A folding reel crank needs a finger-operated latch, sliding in the arm. Origin: hinge pin's centre, in the arm's mid-plane; x outward along the crank axis, z toward the knob.

- The fork's channel: y −0.1 to 3.75, its floor sloping from z −5.1 at x −7.7, its closed end, to −5.9 at x −2.6. The arm's underside above it is at z −3.8.
- The latch locks the arm by filling that gap, squeezed with up to 700 N. It must not creep out, and must take up 0.2 mm of wear.
- Release: 3.6 mm toward +x, by a fingertip between the arm and the reel.
- Arm recess: floor at y 1.5. A screw shoulder, 3 mm across and 2.2 mm long, stands at x 13.6, z 3.1. A groove 1.8 mm wide, 1.3 mm deep and 8.8 mm long runs along x, centred at x 9, z −0.9.
- Return spring: 2.4 mm outside, 1.8 mm inside, x 15 to 25, z 7.1.
- Wet; 100,000 a year.

Bolt, guides and finger pad make one awkward shape, which die-cast zinc gives in a single piece; chrome covers it against the wet.

The bolt is 3.5 mm wide and 2.1 mm high. It is squeezed between arm and fork, so it works in compression. Its underside is a 9 degree wedge, which stays put as long as friction on its two faces exceeds about 0.08. It can travel 1.6 mm further in, which closes 0.25 mm: the 0.03 mm by which it is drawn clear of the arm, and 0.22 mm of wear.

The body is a 2 mm plate, 0.2 mm thinner than the shoulder is long, so the screw holds it without clamping. A slot 3.2 mm wide runs on that shoulder, and a key 1.6 mm wide runs in the arm's groove. Two guides apart from each other stop it from twisting.

A 1.4 mm peg keeps the spring in line. The finger pad is 5.7 mm wide and 6.4 mm long, with rounded edges.

The part in CadQuery (millimetres):

```python
"""Trigger, the crank's latch. The hinge pin's centre is at x 32, z 1.5; y 0 is the plate's mid-plane, 2.6 mm toward +y from the arm's."""

import cadquery as cq

HINGE = (32, 0, 1.5)
TRIGGER_T = 2
TRIGGER_SCREW = (45.6, 4.6)
TRIGGER_TRAVEL = 3.6
TRIGGER_SPRING = (47, 57, 8.6)
PIN_EDGE, LATCH_GAP = 3.8, 0.03  # the arm keeps 1.5 pin diameters round the hinge pin's centre
BOLT_TOP, BOLT_W, BOLT_END, WEDGE, TAKE_UP = HINGE[2] - PIN_EDGE - LATCH_GAP, 3.5, 38.5, [(25.9, -3.85), (29.4, -4.4)], 1.6
NECK_FRONT = 36.5
NECK_BACK = -3.3
KEY_AT, KEY_LENGTH, KEY_W, KEY_H = (40, 0.6), 3, 1.6, 1.2

(screw_x, screw_z), (seat_x, _, spring_z), half = TRIGGER_SCREW, TRIGGER_SPRING, TRIGGER_T / 2

plate = (
    cq.Workplane("XZ")
    .polyline([(NECK_FRONT, BOLT_TOP), (BOLT_END, NECK_BACK), (BOLT_END + 5.2, 1.9), (50, 1.9), (50, spring_z - 1.4), (seat_x, spring_z - 1.4), (seat_x, spring_z + 1.4),
               (50, spring_z + 1.4), (50, 15.6), (41.6, 15.6), (41, 7.2), (39.4, 5.6)])
    .close()
    .moveTo(screw_x - (TRIGGER_TRAVEL - TAKE_UP) / 2, screw_z)
    .slot2D(TRIGGER_TRAVEL + TAKE_UP - 0.2 + 3.2, 3.2)
    .extrude(half, both=True)
    .edges("|Y")
    .edges(cq.selectors.NearestToPointSelector((50, 0, 1.9)))
    .fillet(0.6)
)

bolt = (
    cq.Workplane("XZ", origin=(0, half, 0))
    .polyline([*WEDGE, (BOLT_END, WEDGE[1][1]), (BOLT_END, NECK_BACK), (BOLT_END - 1, BOLT_TOP), (WEDGE[0][0], BOLT_TOP)])
    .close()
    .extrude(BOLT_W)
    .edges("|Y")
    .edges(cq.selectors.NearestToPointSelector((WEDGE[0][0], half - BOLT_W / 2, BOLT_TOP)))
    .fillet(0.5)
)

key = cq.Workplane("XZ", origin=(0, -half, 0)).moveTo(*KEY_AT).slot2D(KEY_LENGTH, KEY_W).extrude(KEY_H)

# guides the spring
guide = cq.Workplane("YZ", origin=(seat_x, 0, spring_z)).circle(1.4 / 2).extrude(5.5)

lip = (
    cq.Sketch()
    .push([(42.5, 15.2)])
    .rect(2.6, 6.4)
    .reset()
    .vertices("<Y")
    .fillet(0.5)
    .reset()
    .vertices(">Y")
    .fillet(0.9)
    .reset()
)
lip_front = cq.Workplane("XZ").placeSketch(lip).extrude(4.6, taper=1.5)
lip_back = cq.Workplane("XZ").placeSketch(lip).extrude(-half - 0.1)

result = plate.union(bolt).union(key).union(guide).union(lip_front).union(lip_back)
```
